- Purpose: hold a laser scanner level at the end of a mobile robot. The robot steers by it, so it must not nod.
- Scanner: 0.3 kg, base 62 x 62 mm, four M4 threads on a 40 mm square in its underside.
- Behind it stands an upright steel plate. The scanner's axis is 34 mm in front of that plate, and its underside 172 above the floor.
- The plate offers two M6 fixings, 44 apart, 151 above the floor.
- Below, a pin's end stands out of the same plate up to a height of 132.5.
- Floor joints shake it; dry air.
- 400 a year. Fitters swap scanners with a hex key.

A shelf and a leg at right angles is a stock shape, so I saw 70 mm lengths from extruded 6063 angle, 70 x 35 x 6. There is no tool and no bend to hold square, and the extrusion's corner is stiff. The part is drilled and powder coated.

The long side is the shelf. Its 70 mm hold the whole 62 mm base, from 3 to 65 mm off the plate. The short side hangs down the plate and ends at 172 - 35 = 137, which is 4.5 mm above the pin.

The M6 holes lie 21 mm below the shelf's top. Their cap heads then stay 6 mm under the heads of the M4 screws, so a key reaches the M6 set straight on. These heads stand out to 12 mm off the plate, and the axes of the nearer M4 screws lie at 14. A 3 mm key, 1.7 mm from axis to corner, therefore passes them from below with only 0.3 mm to spare. Should it rub, M6 button heads, 3.3 mm high, give it 3 mm. The 44 mm between them steadies the shelf against rolling. Clearance holes of 4.5 and 6.6 mm let the scanner be squared up before tightening.

CAD program (build123d, mm):

```python
"""Lidar bracket. The shelf runs along +y from the heel, the leg along +z; it is fitted leg down."""

from build123d import *

LIDAR_Y = -420
LIDAR_Z = 172
THICK = 12
CASTER_Y = 340
PIN_D = 25
BOSS_L = 60
BOSS_BORE = 32
END_PLAY = 0.5
PIVOT_BUSH = dict(inside=PIN_D, outside=BOSS_BORE, length=32, flange_d=39, flange_t=3.5)  # ISO 2795
LIDAR_GRID = 40
LIDAR_ANGLE, LIDAR_BRACKET_W, LIDAR_BOLT_PITCH, LIDAR_BOLT_Z = (70, 35, 6), 70, 44, 151
CLEAR = {3: 3.4, 4: 4.5, 5: 5.5, 6: 6.6, 8: 9, 10: 11}
FORE = (0, -1, 0)
SIDES = (-1, 1)
STANDING = (Align.CENTER, Align.CENTER, Align.MIN)


def grid(across, along, at=(0, 0)):
    return [(at[0] + i * across / 2, at[1] + j * along / 2) for j in SIDES for i in SIDES]


def pair(x, y):
    return [(-x, y), (x, y)]


CHEEK_GAP = BOSS_L + 2 * (PIVOT_BUSH["flange_t"] + END_PLAY)
CHEEK_OUT = CHEEK_GAP / 2 + THICK
LIDAR_HEELS = (-CASTER_Y - CHEEK_OUT, -2 * LIDAR_Y - CASTER_Y - CHEEK_OUT)  # y of the plate's face at the robot's nose, and at its tail
LIDAR_BOLTS = pair(LIDAR_BOLT_PITCH / 2, LIDAR_BOLT_Z)


def facing(origin, way, across=None):
    """A place whose z points along way."""
    return Location(Plane(origin=origin, x_dir=across, z_dir=way))


def holes(points, d, z0, z1):
    with Locations(*[(x, y, z0) for x, y in points]):
        Cylinder(d / 2, z1 - z0, align=STANDING, mode=Mode.SUBTRACT)


def pierce(places, d, depth):
    """Holes along -z of each place."""
    with Locations(*[p * Pos(0, 0, -depth) for p in places]):
        Cylinder(d / 2, depth + 1, align=STANDING, mode=Mode.SUBTRACT)


LIDAR_SHELF_HOLES = grid(LIDAR_GRID, LIDAR_GRID, (0, LIDAR_HEELS[0] - LIDAR_Y))
LIDAR_LEG_HOLES = [facing((x, 0, LIDAR_Z - z), FORE) for x, z in LIDAR_BOLTS]

shelf, leg, wall = LIDAR_ANGLE
with BuildPart() as p:
    with BuildSketch(Plane.YZ):
        Polygon((0, 0), (shelf, 0), (shelf, wall), (wall, wall), (wall, leg), (0, leg), align=None)
    extrude(amount=LIDAR_BRACKET_W / 2, both=True)
    holes(LIDAR_SHELF_HOLES, CLEAR[4], 0, wall)
    pierce(LIDAR_LEG_HOLES, CLEAR[6], wall)

result = p.part
```
